Needed: 40,000 a year, four to a machine. The bracket hangs a tow arm under the tray of a lawn aerator, and lets the owner set the arm's height so that the tray rides level. Datum: the tray's underside and the axis of the floor bolt.

- The floor bolt is M8. Its 8 mm square neck stands 1 mm out below the tray. Its nut has a flange 17.9 mm across.
- The arm is a tube with an upright flat side, 27 mm outward from the floor bolt.
- An M8 bolt with an 8 mm square neck, its head on the bracket's side, crosses the arm 27 mm below the tray. It must be able to move 34 mm further down and clamp anywhere between.
- That bolt must not spin while its nut is tightened.
- Worst loads from the arm: 430 N up, 350 N down, 340 N fore and aft.
- Rain, mud and fertiliser.

An angle with a slot meets all of this in one stamping. At 40,000 a year a progressive die pays. The strip is S235, 28 mm wide and 4 mm thick, zinc plated.

The leg is 75 mm long. Its slot is 9 mm wide and 43 mm long: 34 mm of travel, the 8 mm neck and 1 mm of play. The slot's sides keep the bolt from turning. It begins 14.5 mm below the bend, so folding doesn't distort it.

The foot is 39 mm long. Its 12 mm round hole clears the corners of the floor bolt's neck, which measure 11.3 mm across. The downward load acts 25 mm from that bolt and bends the foot most at this hole, where 16 mm of width is left: 350 × 25 / 42.7 = 205 MPa, within S235's 235. The inside bend radius equals the thickness.

The model, in OpenSCAD:

```openscad
/*
Bracket. The leg lies on z = 0 and runs toward -y from the foot's outer face.

On the machine +y is up: y = 0 is the tray's underside, z = 0 the arm's flat side, and the floor bolt's axis is at z = 27.
FLOOR_Z and TOW_Z are heights above the lowest points of the aerator's spikes: of the tray's underside, and of the arm's bolt at its highest.
*/

$fn = 96;

FLOOR_Z = 263;
SQUARE = 9;
SQUARE_R = 1;
NECK_HOLE = 12;
TOW_Z = 236;
STRIP_T = 4;
STRIP_BEND_R = 4;
BRACKET_W = 28;
BRACKET_LEG = 75;
BRACKET_FOOT = 39;
BRACKET_HOLE = 27;
BRACKET_R = 5;
SLOT_TOP = FLOOR_Z - TOW_Z; // levelling slot
SLOT_TRAVEL = 34;

bend = STRIP_BEND_R + STRIP_T;
eps = 0.01;

// quarter arc about the bend's axis, from the leg to the foot
function bend_arc(r) = [
    for (i = [0 : $fn / 4])
        let (a = 270 + i * 360 / $fn)
        [-bend + r * cos(a), bend + r * sin(a)]
];

function reversed(points) = [for (i = [len(points) - 1 : -1 : 0]) points[i]];

// side view of the bent strip: y to the right, z up
module strip_profile() {
    polygon(concat(
        [[-BRACKET_LEG, 0]],
        bend_arc(bend),
        [[0, BRACKET_FOOT], [-STRIP_T, BRACKET_FOOT]],
        reversed(bend_arc(STRIP_BEND_R)),
        [[-BRACKET_LEG, STRIP_T]]
    ));
}

// outline of a flat of the strip, with its far corners rounded
module flat_outline(length) {
    hull() {
        translate([-BRACKET_W / 2, -eps])
            square([BRACKET_W, BRACKET_R]);
        for (side = [-1, 1])
            translate([side * (BRACKET_W / 2 - BRACKET_R), length - BRACKET_R])
                circle(r = BRACKET_R);
    }
}

module bracket() {
    intersection() {
        rotate([90, 0, 90])
            linear_extrude(BRACKET_W, center = true)
                strip_profile();
        // leg's end
        translate([0, 0, -eps])
            rotate([0, 0, 180])
                linear_extrude(BRACKET_FOOT + 2 * eps)
                    flat_outline(BRACKET_LEG);
        // foot's end
        translate([0, eps, 0])
            rotate([90, 0, 0])
                linear_extrude(BRACKET_LEG + 2 * eps)
                    flat_outline(BRACKET_FOOT);
    }
}

module slot() {
    translate([0, -SLOT_TOP - SLOT_TRAVEL / 2, -eps])
        linear_extrude(STRIP_T + 2 * eps)
            offset(r = SQUARE_R)
                offset(delta = -SQUARE_R)
                    square([SQUARE, SLOT_TRAVEL + SQUARE], center = true);
}

module neck_hole() {
    translate([0, eps, BRACKET_HOLE])
        rotate([90, 0, 0])
            cylinder(h = STRIP_T + 2 * eps, d = NECK_HOLE);
}

difference() {
    bracket();
    slot();
    neck_hole();
}
```
